Two lapped blades of a gate nipper swing on this pin, 9° each at every shot. Distances are from the inner face of the cover that holds it.
- Cover: 1.6 mm sheet. An M3 × 5 countersunk screw comes through from outside and pulls the pin against it.
- Blades: both bored 6 mm. The front one lies from 0.05 to 2.8 mm, the rear one from 2.8 to 5.55.
- The rear blade has a recess 9.3 mm across and 1 mm deep in its back. The back touches the moulding, so nothing may stand out of it.
- Both blades must still turn freely with the screw tight.
- Load between the blades: 670 N across the pin.
- The pin must be held from the back while the screw is tightened.
- Greased; quantity 3,000 a year.

The screw clamps the pin to the cover, so the pin's own length has to set the blades' play. From cover to head it is 4.6 mm. The blades fill 4.5 mm of that, and 0.1 mm stays free however tight the screw is.

The head is 9 mm across and 0.8 thick. It ends at 5.4 mm, 0.15 below the blades' back. A 3 mm hexagon socket, 1.5 mm deep, holds it.

The journal is 5.97 mm in the 6 mm bores. An M3 thread runs through it, so 670 N shears a ring of 21 mm²: 32 MPa. The rear blade bears on only 1.75 mm: 670/(6 × 1.75) = 64 MPa. Wear matters more than strength.

So it is turned in 16MnCr5, tapped, broached for the socket, case-hardened and ground on the journal.

The model, in FreeCAD:

```python
"""Pivot pin."""

import math

import FreeCAD as App
import Part
from FreeCAD import Vector

LEAD_IN = 0.3
BLADE_T, BLADE_PLAY = 5.5, 0.05
SINK_DEEP = 1
PIN_D, PIN_PLAY, PIN_HEAD_D, PIN_HEAD_T = 6, 0.03, 9, 0.8
PIN_L = BLADE_T - SINK_DEEP + 2 * BLADE_PLAY
PIN_SOCKET = 3
PIN_SOCKET_DEEP = 1.5

r, head, top, c = (PIN_D - PIN_PLAY) / 2, PIN_HEAD_D / 2, PIN_L + PIN_HEAD_T, LEAD_IN
profile = [(3 / 2, 0), (r - c, 0), (r, c), (r, PIN_L), (head, PIN_L), (head, top - c), (head - c, top), (3 / 2, top), (3 / 2, 0)]
pin = Part.Face(Part.makePolygon([Vector(x, 0, z) for x, z in profile]))
pin = pin.revolve(Vector(0, 0, 0), Vector(0, 0, 1), 360)

corner = (PIN_SOCKET / 2 + 0.01) / math.cos(math.pi / 6)
points = [Vector(corner * math.cos(i * math.pi / 3), corner * math.sin(i * math.pi / 3), top) for i in range(6)]
socket = Part.Face(Part.makePolygon(points + points[:1])).extrude(Vector(0, 0, -PIN_SOCKET_DEEP))

result = pin.cut(socket)
Part.show(result)
```
